Current leaves each pole of our 600 A drawout breaker through a straight stud, which is yours to design. x is measured back from the panel's front face.

At its front end the stud sits in a groove across the pole's terminal head. The groove is 12.8 high, with its mouth at x -12 and its floor at x -20. Next the stud passes through the pole's insulating base, whose opening is 38.7 x 13.3 at the narrowest. A finger cluster's ring seats on the rear end at x 60, on a central M5 screw that reaches 9.5 in. The fingers, spread over a width of 24, grip the top and bottom faces between x 40 and 49. The same fingers also grip a cell stab 12.7 thick.

It carries 600 A continuously, at no more than 2.5 A/mm², and fault peaks of 80 kA. Indoor air; 1,200 a year.

Copper ETP bar of 38.1 x 12.7 does this job with hardly any machining: saw it to 80 long, face both ends, tap one hole and silver it.

The thickness matches the cell's stab, so each finger sits at the same height on both. The width fills the base's opening with about 0.3 to spare at each side. With 2 mm corner radii the section is 480 mm², so 600 A gives 600 / 480 = 1.25 A/mm², half the limit.

The front end goes the full 8 into the head's groove and is brazed there. The flats of its top and bottom faces alone give 2 x 34.1 x 8 = 546 mm² of joint, more than the stud's own section, and the end face adds to that.

The M5 hole in the rear end is 13 deep. The screw uses 9.5, and the rest is room for the tap. Silver keeps the faces under the fingers from building up oxide.

CAD program (CadQuery, mm):

```python
"""Lower stud."""

import cadquery as cq

STUD_W = 38.1
STUD_T = 12.7
STUD_EDGE = 2
BASE_FLOOR = 12
HEAD_GROOVE = 8
CLUSTER_X = (223, 68)
RING_T = 16
CLUSTER_THREAD_L = 13

start = -BASE_FLOOR - HEAD_GROOVE
end = CLUSTER_X[1] - RING_T / 2

result = (
    cq.Workplane("YZ", origin=(start, 0, 0))
    .rect(STUD_W, STUD_T)
    .extrude(end - start)
    .edges("|X")
    .fillet(STUD_EDGE)
    .faces(">X")
    .workplane()
    .hole(5, CLUSTER_THREAD_L)
)
```
